Each of the three jaws in an air gripper carries a customer's finger and slides 4 mm radially, 6,000 jaws a year in all. With the underside and the gripper's axis as datums and the jaw closed, it runs in an aluminium T-slot 13.8 mm wide and 6.2 mm high below, 8.08 mm wide above, under a cover 9.15 mm up that is notched from radius 7.85 mm outward, and meets its two neighbours at 120° on the axis. A cam head 5.6 mm wide and 2.05 mm thick, on a 2.8 mm neck, drops in from above at assembly and then drives the jaw both ways along a face leaning 40° inward from radius 11.5 mm at the underside, with the cam's core 5.4 mm square in from that face; the finger needs a seat 8 mm wide (h9) that stands clear of the body's front face, 10.35 mm up, two M4 threads 11 mm apart and a 2 mm cross key, and loads the jaw with 98 N at 40 mm height.

The finger's load tips the jaw in its slot while the cam rubs on its inner end, so it needs a hard skin: 16MnCr5, milled from bar, case-hardened, then ground on guides and pads.

A flange 13.5 × 6.1 mm takes the tipping moment. The neck above is 7.98 mm wide, which serves both the guide and the finger seat. Small reliefs at its foot let the grinding wheel run out.

The sloping T-slot is 6 mm wide and 2.2 mm deep behind a 3.2 mm mouth. That leaves 0.15 mm over the head's thickness, because its undercut faces cannot be ground. A 2 mm chamfer on the nose lets the cam drop in.

The inner end is mitred to leave 0.6 mm between closed jaws, and stands 9 mm high to pass under the cover. The pad rises to 12.7 mm, which is 2.35 mm above the body's face and enough for M4 threads 8 mm deep.

The part in CadQuery (millimetres):

```python
"""Jaw. Origin on the gripper's axis, level with the underside; the jaw opens along +X."""

import math
import cadquery as cq

JAWS = 3
BETWEEN = 180 / JAWS  # from a jaw to the middle of the sector beside it
THREAD_SINK = 0.15  # a thread's countersink, beyond its major radius
DRILL_POINT = 140
PITCH = {2: 0.4, 4: 0.7, 5: 0.8}  # ISO metric coarse
BODY_D = 52
GUIDE_W = 8.08  # guides the neck
GUIDE_FLANGE_H = 6.2
GUIDE_PLAY = 0.1  # as cut; anodising and phosphate leave 0.04 to 0.1 at the limits of size
JAW_W = GUIDE_W - GUIDE_PLAY
JAW_H = 12.7
FLANGE_W = 13.5
FLANGE_H = GUIDE_FLANGE_H - GUIDE_PLAY  # carries the finger's moment
JAW_END_R = 25.8
PAD_START_R = 8.2
PAD_MIDDLE_R = (PAD_START_R + JAW_END_R) / 2
PAD_CHAMFER = 0.3  # round the pads, and on the jaw's upright corners
RELIEF_H, RELIEF_DEPTH = 0.7, 0.15  # for the grinding wheel, at the foot of the neck
KEY_SLOT_W, KEY_SLOT_DEPTH = 2.02, 2
FINGER_THREAD = 4
FINGER_PITCH = 11
FINGER_TAPPED, FINGER_DRILLED = 8, 9.2
NOSE_R, NOSE_H = 3, 9  # the jaw's inner end, under the centre plate
NOSE_CHAMFER = 2  # lets the cam's head drop into the slot
NECK_LEAD, FLANGE_LEAD = 0.6, 0.4  # lead the neck and the flange's top into the T-slot; the lips' bevel leads the underside
MITRE_GAP = 0.6  # between two closed jaws
WEDGE_ANGLE = 40  # from the axis
WEDGE_R = 11.5  # the pushing face, at the jaw's underside
HOOK_SLOT_W, HOOK_SLOT_T = 6, 2.2
HOOK_MOUTH_W = 3.2
HOOK_LIP_T = 2.8
FROM_BASE = (True, True, False)
OUTWARD = (False, True, False)


def point_length(d):
    return d / 2 / math.tan(math.radians(DRILL_POINT / 2))


def tapped_hole(d, tapped, drilled):
    """The room of a countersunk blind thread that runs from the origin toward -Z."""
    core = d - PITCH[d]
    points = [(0, 0), (d / 2 + THREAD_SINK, 0), (d / 2, -THREAD_SINK), (d / 2, -tapped), (core / 2, -tapped), (core / 2, -drilled),
              (0, -drilled - point_length(core))]
    return cq.Workplane("XZ").polyline(points).close().revolve(360, (0, 0), (0, 1))


def jaw_plan():
    """The flange from above: its inner corners are mitred, so that three jaws meet at the centre."""
    half, mitre = FLANGE_W / 2, math.radians(BETWEEN)
    apex = MITRE_GAP / 2 / math.sin(mitre)
    nose, corner = (NOSE_R - apex) * math.tan(mitre), apex + half / math.tan(mitre)
    side = [(NOSE_R, nose), (corner, half), (JAW_END_R - PAD_CHAMFER, half), (JAW_END_R, half - PAD_CHAMFER)]
    return side + [(x, -y) for x, y in reversed(side)]


flange = (
    cq.Workplane("XY")
    .polyline(jaw_plan()).close()
    .extrude(FLANGE_H)
    .faces(">Z").edges(">>X[1]").chamfer(FLANGE_LEAD)  # both mitres
)
nose_bevel = (
    cq.Workplane("XZ")
    .polyline([(NOSE_R, NOSE_H - NOSE_CHAMFER), (NOSE_R + NOSE_CHAMFER, NOSE_H), (NOSE_R, NOSE_H)]).close()
    .extrude(JAW_W, both=True)
)
neck = (
    cq.Workplane("XY", origin=(NOSE_R, 0, 0))
    .box(JAW_END_R - NOSE_R, JAW_W, NOSE_H, centered=OUTWARD)
    .edges("|Z and <X").chamfer(NECK_LEAD)
    .edges("|Z and >X").chamfer(PAD_CHAMFER)
    .cut(nose_bevel)
)
pads = (
    cq.Workplane("XY", origin=(PAD_START_R, 0, 0))
    .box(JAW_END_R - PAD_START_R, JAW_W, JAW_H, centered=OUTWARD)
    .edges("|Z").chamfer(PAD_CHAMFER)
)
relief = (
    cq.Workplane("YZ")
    .pushPoints([(y, FLANGE_H + RELIEF_H / 2) for y in (-JAW_W / 2, JAW_W / 2)])
    .rect(2 * RELIEF_DEPTH, RELIEF_H)
    .extrude(BODY_D)
)
jaw = flange.union(neck).union(pads).cut(relief)

# Cross slot, pads and the finger's threads
key_slot = (
    cq.Workplane("XY", origin=(PAD_MIDDLE_R, 0, JAW_H - KEY_SLOT_DEPTH))
    .box(KEY_SLOT_W, FLANGE_W, KEY_SLOT_DEPTH, centered=FROM_BASE)
)
jaw = jaw.cut(key_slot).faces(">Z").edges().chamfer(PAD_CHAMFER)
finger_hole = tapped_hole(FINGER_THREAD, FINGER_TAPPED, FINGER_DRILLED)
for x in (PAD_MIDDLE_R - FINGER_PITCH / 2, PAD_MIDDLE_R + FINGER_PITCH / 2):
    jaw = jaw.cut(finger_hole.translate((x, 0, JAW_H)))

# Sloping T-slot, and the bevel in front of its lips
slope = math.radians(WEDGE_ANGLE)
# Square to the wedge: x across the jaw, y inward from the pushing face
wedge_plane = cq.Plane(origin=(WEDGE_R, 0, 0), xDir=(0, 1, 0), normal=(-math.sin(slope), 0, math.cos(slope)))
lip_front = HOOK_SLOT_T + HOOK_LIP_T
hook_side = [
    (HOOK_SLOT_W / 2, 0),
    (HOOK_SLOT_W / 2, HOOK_SLOT_T),
    (HOOK_MOUTH_W / 2, HOOK_SLOT_T),
    (HOOK_MOUTH_W / 2, lip_front),
    (FLANGE_W, lip_front),
    (FLANGE_W, lip_front + JAW_H),
]
hook_slot = (
    cq.Workplane(wedge_plane)
    .polyline(hook_side + [(-x, y) for x, y in reversed(hook_side)]).close()
    .extrude(2 * JAW_H, both=True)
)

result = jaw.cut(hook_slot)
```
